Design the hook that locks a delivery robot's lid. It turns on a servo's 6 mm D shaft, with the flat 1.5 from the centre and facing down when shut; take that axis as datum, forward and up positive. The housing leaves it a 4.8 mm wide slot. The lid brings down a striker plate 4 mm thick, centred 1 forward of the axis, with a window 12 mm wide and 18 high. When shut, the window's lower edge must be held 34 above the axis.

The lid's soft gasket needs the last 8 mm pulled down. The servo gives 1 N·m and turns 45° between shut and open. Someone may pull the lid with 500 N at the striker. With the power off, a hand cable 18.5 behind the axis, pulling 15 mm downward, has to open it. Moisture gets in. One a robot, 100 a year.

The part is flat, so it is laser-cut from 4 mm 304, which leaves 0.8 mm in the slot and doesn't rust.

The hook has a straight underside, 34.2 mm above the axis, and reaches 26 forward. Its tip passes 41.8 mm above the axis, and the tip's 1.5 mm round still rides over an edge at 42.2. It slides on until the edge is at 34.2, which gives the 8 mm of draw. That is 0.2 above the 34 asked, play that the soft gasket takes up. The tip clears the striker after about 38° of the 45.

Shut, the striker pulls only 1 mm off the axis. So 500 N tries to turn the claw with 0.5 N·m, half of what the servo holds. With the power off, friction under the hook holds it: at a coefficient of 0.15 that is 500 × 0.15 × 34.2 mm, or 2.6 N·m. The neck is 10 mm wide and 10.5 mm behind the pull, which gives about 90 MPa with bending and tension together.

A tail with a 4 mm hole at 20 mm radius takes the cable. It starts 22.5° above level and ends as far below, so the pull stays nearly straight.

The part in FreeCAD (millimetres):

```python
"""Latch claw. Its straight hook draws the striker down 8 mm, and ends above the axis, where a pull on the lid can't turn it. The release cable pulls its tail."""

import math
import FreeCAD as App
import Part
from FreeCAD import Vector

LATCH_Z = 649
LATCH_OPEN = 45
CLAW_T = 4
CLAW_REACH = 26
STRIKER_Z = 671
STRIKER_BAR = 12
SERVO_SHAFT_D = 6
SERVO_FLAT = 1.5
TAIL_R = 20
TAIL = App.Rotation(Vector(0, 0, 1), -LATCH_OPEN / 2).multVec(Vector(-TAIL_R, 0, 0))


def outline(*points):
    """A face through the points. The third number rounds that corner."""
    corners = []
    for before, point, after in zip(points[-1:] + points[:-1], points, points[1:] + points[:1]):
        here, size = Vector(point[0], point[1], 0), point[2]
        back, on = ((Vector(other[0], other[1], 0) - here).normalize() for other in (before, after))
        half = back.getAngle(on) / 2
        run = size / math.tan(half)
        middle = here + (back + on).normalize() * (size / math.sin(half) - size)
        corners.append((here + back * run, middle, here + on * run))
    edges = []
    for (start, middle, end), (following, _, _) in zip(corners, corners[1:] + corners[:1]):
        edges.append(Part.Arc(start, middle, end).toShape())
        edges.append(Part.LineSegment(end, following).toShape())
    return Part.Face(Part.Wire(edges))


def d_section(d, flat, length):
    """A round section with one flat, toward +y."""
    return Part.makeCylinder(d / 2, length).cut(Part.makeBox(2 * d, d, length, Vector(-d, flat, 0)))


hook = STRIKER_Z + STRIKER_BAR + 0.2 - LATCH_Z
up = Vector(0, 0, CLAW_T)
claw = outline((9, -9, 8), (9, 10, 4), (-4.5, 18, 4), (-4.5, hook, 1), (CLAW_REACH, hook, 1.5), (CLAW_REACH, hook + 4, 2), (-2, hook + 10, 8), (-14.5, hook + 10, 7), (-14.5, 14, 20), (-9, -9, 7)).extrude(up)

along = TAIL * (5 / TAIL_R)
side = Vector(-along.y, along.x, 0)
tail = Part.Face(Part.Wire([
    Part.LineSegment(side, TAIL + side).toShape(),
    Part.Arc(TAIL + side, TAIL + along, TAIL - side).toShape(),
    Part.LineSegment(TAIL - side, side * -1).toShape(),
    Part.LineSegment(side * -1, side).toShape(),
])).extrude(up)
tail = tail.cut(Part.makeCylinder(2, CLAW_T, TAIL))
claw = claw.fuse(tail).removeSplitter()

shaft = d_section(SERVO_SHAFT_D + 0.1, SERVO_FLAT + 0.05, CLAW_T)
claw = claw.cut(shaft.rotated(Vector(0, 0, 0), Vector(0, 0, 1), 180))

result = claw
Part.show(result)
```
